Design the piece that clamps a motor's front bearing from inside. Depths count from the bearing's rear face, toward the rotor.
- Bearing: outer ring 80 mm outside and 69 mm inside; only this ring may be touched. Its bore in the shield, 80.02 mm, ends at a face at 1.7 mm.
- Four M5 screws come from the shield's far side on an 89 mm circle and end at 8 mm. Nobody can reach behind to hold a nut.
- The shield has a 4.2 mm hole on the same circle, midway between two screws, for lining up.
- Shaft: 48 mm to a depth of 10 mm, then a 52 mm shoulder. The piece goes on first, with the shaft upright, and must wait there within reach of the screws.
- The rotor may hang on it: 125 N.
- Grease should stay in the bearing; the rotor space is dry and warm.
- 3,000 a year.

The screws need threads in the piece itself, and 7 mm of thickness is all I want to spend. Steel S235 holds M5 well in the 6 mm that the screws reach. I turn it from hollow bar and zinc plate it.

A nose 2 mm high, 70 mm inside and 79.9 mm outside, enters the bore and presses only on the outer ring. The shield's face lies 1.7 mm back, so a 0.3 mm gap remains and the screws' full force goes into the ring.

The 49 mm bore passes the 48 mm shaft with 0.5 mm all round, which holds grease back. It can't pass the 52 mm shoulder, so before assembly the cap rests there, 1 mm below its final place.

The outside is 102 mm, leaving 4 mm beyond each thread. A hole reamed to 3.98 mm grips a 4 mm dowel, which finds the shield's hole and lines up the threads.

CAD program (CadQuery, mm):

```python
"""Bearing cap. z runs from the motor's flange face toward the rotor; the bearing's rear face, where depths start, is at z = 34."""

import math
import cadquery as cq

CAP_PCD = 89
FRONT_BEARING, Z_FRONT_BEARING = (40, 80, 18), 16
Z_SHOULDER = Z_FRONT_BEARING + FRONT_BEARING[2]
RELIEF_D = 68
CAP_D, CAP_BORE, CAP_T, CAP_NOSE = 102, 49, 7, 2
Z_CAP = Z_SHOULDER + CAP_NOSE
GUIDE_D = 4
GUIDE_ANGLE = 90
GUIDE_SEAT = GUIDE_D - 0.02  # the dowel's hole is open toward the rotor, so it is reamed for a press fit


def polar(r, degrees):
    return r * math.cos(math.radians(degrees)), r * math.sin(math.radians(degrees))


def on_diagonals(pcd):
    return [polar(pcd / 2, 45 + 90 * k) for k in range(4)]


GUIDE_AT = polar(CAP_PCD / 2, GUIDE_ANGLE)
CAP_NOSE_D = FRONT_BEARING[1] - 0.1
CAP_INSIDE = [(RELIEF_D / 2 + 1, Z_SHOULDER), (RELIEF_D / 2 + 1, Z_CAP), (CAP_BORE / 2, Z_CAP), (CAP_BORE / 2, Z_CAP + CAP_T)]
CAP_OUTSIDE = [(CAP_NOSE_D / 2 - 0.5, Z_SHOULDER), (CAP_NOSE_D / 2, Z_SHOULDER + 0.5), (CAP_NOSE_D / 2, Z_CAP), (CAP_D / 2 - 0.5, Z_CAP), (CAP_D / 2, Z_CAP + 0.5),
               (CAP_D / 2, Z_CAP + CAP_T)]

cap = (
    cq.Workplane("XZ")
    .polyline([*CAP_OUTSIDE, *CAP_INSIDE[::-1]])
    .close()
    .revolve(360, (0, 0, 0), (0, 1, 0))
    .faces(">Z")
    .workplane(origin=(0, 0, 0))
    .pushPoints(on_diagonals(CAP_PCD))
    .hole(5)
    .faces(">Z")
    .workplane(origin=(0, 0, 0))
    .pushPoints([GUIDE_AT])
    .hole(GUIDE_SEAT)
)

result = cap
```
